To set a robot axis to zero, a fitter pushes a 6 mm gauge pin through a guide on the forearm into a hole in the wrist. This part holds that guide.

- It sits on a milled pad, 16 mm long and 38 mm wide. Across the pad's middle, on one line, are two 4 mm dowels 28 mm apart and two M5 threads 12 mm apart. The dowels stand 6 mm proud.
- The guide is a hardened drill bush, 10 mm outside and 20 mm long. Its axis is 74 mm in front of that line.
- From 12 to 27 mm in front of the line, a gear unit's rim rises to 3 mm below the pad's face.
- The bush may shift sideways by no more than 0.1 mm when the part is taken off and refitted.
- Only hand forces act. Coolant splashes it. 3,000 a year.

A flat plate does the job, since the pad's face already clears the gear unit's rim by 3 mm. I laser-cut it from 6 mm S235, which matches the dowels' height and gives the pressed bush a fair grip. It is 38 mm wide at the pad and narrows to 20 mm round the bush, which leaves 5 mm of wall at its sides and 4 mm at the end.

Two round holes on two dowels would fix the same distance twice and might not go on. One hole is therefore reamed, and the other is a slot, 4.02 mm across and 0.5 mm longer each way, pointing at the first. Play of about 0.02 mm over 28 mm becomes 0.05 mm at the bush.

Laser edges are too rough for this, so hole, slot and bush seat are finished on the mill in one set-up. The plate is zinc-plated with the fits masked.

The part in build123d (millimetres):

```python
"""Zero plate."""

import math
from typing import NamedTuple
from build123d import *

class Flat(NamedTuple):
    """A milled face: size is (width, height), or a diameter with the opening or the spigot in its middle."""
    name: str
    way: str
    level: float
    at: list
    size: object
    opening: float = 0
    spigot: float = 0
    frame: Location = Location()


class Seat(NamedTuple):
    """A bore with a lead-in chamfer; cored is the diameter that is open before it is cut."""
    name: str
    way: str
    level: float
    at: list
    d: float
    depth: float
    cored: float = 0
    lead: float = 0.8


class Band(NamedTuple):
    """A rim that is turned true, as the datum for later set-ups."""
    name: str
    way: str
    level: float
    at: list
    d: float
    depth: float


class Slot(NamedTuple):
    """A milled slot with round ends: straight between two places, or an arc through three."""
    name: str
    way: str
    level: float
    at: list
    width: float
    depth: float


class Groove(NamedTuple):
    """A groove in a face for the O-ring of that bore."""
    name: str
    way: str
    level: float
    at: list
    bore: float


class Holes(NamedTuple):
    """Drilled, tapped or reamed holes; sink is a counterbore or spot face (diameter, height) above them."""
    name: str
    way: str
    level: float
    at: list
    d: float
    depth: float
    kind: str = "drilled"
    sink: tuple = ()
    fine: float = 0
    frame: Location = Location()

    @property
    def pitch(self):
        return self.fine or PITCH[self.d]


def polar(r, angle, about=(0, 0)):
    return about[0] + r * math.cos(math.radians(angle)), about[1] + r * math.sin(math.radians(angle))


def grid(width, height, about=(0, 0)):
    return sorted({(about[0] + i * width / 2, about[1] + j * height / 2) for i in (-1, 1) for j in (-1, 1)})


def dowel_slot(name, way, level, at, d, depth, about=(0, 0)):
    """It points at the pilot or the second dowel that sets the place, so that its own dowel sets only the angle."""
    r, angle = math.hypot(*at), math.degrees(math.atan2(at[1], at[0]))
    return Slot(name, way, level, [polar(r + side * DOWEL_TRAVEL, angle, about) for side in (-1, 1)], d + DOWEL_PLAY, depth)


PITCH = {4: 0.7, 5: 0.8, 6: 1, 8: 1.25, 10: 1.5, 12: 1.75, 16: 2, 20: 2.5}  # ISO 261, coarse
CLEAR = {4: 4.5, 5: 5.5, 6: 6.6, 8: 9, 10: 11, 12: 13.5, 16: 17.5, 20: 24}  # ISO 273
GROOVE_WIDTH = 4
GROOVE_DEPTH = 2.3
STOCK = 3  # left on cast faces for machining
DRILL_POINT, JIG_POINT = 140, 118
DOWEL_PLAY, DOWEL_TRAVEL = 0.02, 0.5  # a dowel's slot is F7 across, and gives it this much each way along
ZERO_PLATE_T, ZERO_WIDTH, ZERO_REACH, ZERO_PIN = 6, 38, 74, 6  # the gauge pin stands this far from the plate's dowels
ZERO_PLATE = [(-7, ZERO_WIDTH / 2, 3), (40, ZERO_WIDTH / 2, 3), (40, 10, 3), (ZERO_REACH + 9, 10, 3)]  # one half
ZERO_BUSH = (ZERO_PIN, 10, 20)  # DIN 179
ZERO_SCREWS = Holes("screws", "+Z", ZERO_PLATE_T, grid(0, 12), CLEAR[5], ZERO_PLATE_T + 1)
ZERO_DOWELS = Holes("dowel", "+Z", ZERO_PLATE_T, grid(0, 28), 4, ZERO_PLATE_T + 1, "reamed")
ZERO_BUSH_SEAT = Holes("bush", "+Z", ZERO_PLATE_T, [(ZERO_REACH, 0)], ZERO_BUSH[1], ZERO_PLATE_T + 1, "reamed")
ZERO_CUTS = [ZERO_SCREWS, ZERO_BUSH_SEAT, ZERO_DOWELS._replace(at=ZERO_DOWELS.at[:1]),
             dowel_slot("dowel slot", "+Z", ZERO_PLATE_T, ZERO_DOWELS.at[1], ZERO_DOWELS.d, ZERO_DOWELS.depth)]
WAYS = {"+X": (1, 0, 0), "-X": (-1, 0, 0), "+Y": (0, 1, 0), "-Y": (0, -1, 0), "+Z": (0, 0, 1), "-Z": (0, 0, -1)}
ON = (Align.CENTER, Align.CENTER, Align.MIN)
CUT = Mode.SUBTRACT


def point(way, level, at=(0, 0)):
    a, b = at
    return Vector({"X": (level, a, b), "Y": (a, level, b), "Z": (a, b, level)}[way[-1]])


def spot(way, level, at=(0, 0)):
    """The place whose z looks along way."""
    return Location(Plane(point(way, level, at), x_dir=(0, 1, 0) if "X" in way else (1, 0, 0), z_dir=WAYS[way]))


def corners(points):
    """A sketch of a polygon; a third number rounds that corner."""
    with BuildSketch() as sketch:
        Polygon(*[p[:2] for p in points], align=None)
        for a, b, *radius in points:
            if radius:
                fillet(sketch.vertices().sort_by_distance((a, b, 0))[0], radius[0])
    return sketch.sketch


def slot(places, width):
    with BuildSketch() as sketch:
        if len(places) == 3:
            SlotArc(Edge.make_three_point_arc(*places), width)
        else:
            SlotCenterPoint((Vector(places[0]) + Vector(places[1])) / 2, places[1], width)
    return sketch.sketch


def prism(sketch, axis, start, end, draft=0, edge=0, both=False, mode=Mode.ADD):
    """Extrudes a sketch along an axis, with draft, and rounds its far edge (or both)."""
    plane = {"X": Plane.YZ.offset(start), "Y": Plane.XZ.offset(-start), "Z": Plane.XY.offset(start)}[axis]
    way = point(axis, end - start).normalized()
    with BuildPart(mode=Mode.PRIVATE) as feature:
        for face in (plane * sketch).faces():
            extrude(face if face.normal_at().dot(way) > 0 else -face, amount=abs(end - start), taper=draft)
        if edge:
            ends = feature.faces().group_by(Axis((0, 0, 0), way))
            fillet(ends[-1].edges() + (ends[0].edges() if both else []), edge)
    add(feature.part, mode=mode)


def turned(profile, way="+Z", at=(0, 0), mode=Mode.ADD):
    """Revolves a profile of (radius, level) about an axis."""
    with BuildPart(mode=Mode.PRIVATE) as feature:
        revolve(Plane.XZ * corners(profile), Axis.Z)
    add(spot(way, 0, at) * feature.part, mode=mode)


def tube(bore, d, start, end, way="+Z", at=(0, 0), mode=Mode.ADD):
    turned([(bore / 2, start), (d / 2, start), (d / 2, end), (bore / 2, end)], way, at, mode)


def drill_of(holes):
    """The drill's diameter, and the depth to which it is full."""
    if holes.kind == "tapped":
        return round(holes.d - holes.pitch + 0.01, 1), holes.depth + 2 * holes.pitch
    return (round(holes.d - 0.3, 1), holes.depth + 2) if holes.kind == "reamed" else (holes.d, holes.depth)


def cutter(cut):
    """The metal that one machined feature takes away, about its own place."""
    with BuildPart(mode=Mode.PRIVATE) as tool:
        if isinstance(cut, Holes):
            d, depth = drill_of(cut)
            tip = d / 2 / math.tan(math.radians((JIG_POINT if "jig" in cut.kind else DRILL_POINT) / 2))
            mouth = [(cut.d / 2, 0), (cut.sink[0] / 2, 0), (cut.sink[0] / 2, cut.sink[1]), (0, cut.sink[1])] if cut.sink else [(cut.d / 2, 1), (0, 1)]
            step = [(d / 2, -cut.depth), (cut.d / 2, -cut.depth)] if d < cut.d else []
            turned([(0, -depth - tip), (d / 2, -depth), *step, *mouth])
        elif isinstance(cut, Seat):
            r = cut.d / 2
            lead = [(r, -cut.lead), (r + cut.lead, 0)] if cut.lead else []
            turned([(0, -cut.depth), (r, -cut.depth), *lead, (r + cut.lead, 1), (0, 1)])
        elif isinstance(cut, Band):
            tube(cut.d, cut.d + 4 * STOCK, -cut.depth, 1)
        elif isinstance(cut, Groove):
            ring_groove(cut.bore, 0, -1, Mode.ADD)
        elif isinstance(cut.size, tuple):
            Box(*cut.size, STOCK + 1, align=ON)
        else:
            tube(cut.spigot, cut.size, 0, 3 * STOCK if cut.spigot else STOCK + 1)
    return tool.part


def places(cut):
    return [getattr(cut, "frame", Location()) * spot(cut.way, cut.level, at) for at in cut.at]


def machine(*cuts):
    """Slots and faces first, then bores, then holes."""
    for cut in cuts:
        if isinstance(cut, Slot):
            out = sum(WAYS[cut.way])
            prism(slot(cut.at, cut.width), cut.way[1], cut.level + out, cut.level - out * cut.depth, mode=CUT)
    for kind in (Flat, Band, Seat, Groove, Holes):
        tools = [(cutter(cut), places(cut)) for cut in cuts if isinstance(cut, kind)]
        if tools:
            add([place * tool for tool, where in tools for place in where], mode=CUT)


def ring_groove(bore, level, inward, mode=CUT):
    tube(bore - 1, bore - 1 + 2 * GROOVE_WIDTH, *sorted((level, level + inward * GROOVE_DEPTH)), mode=mode)


with BuildPart() as part:
    prism(corners([(x, -y, r) for x, y, r in ZERO_PLATE] + ZERO_PLATE[::-1]), "Z", 0, ZERO_PLATE_T)
    machine(*ZERO_CUTS)

result = part.part
```
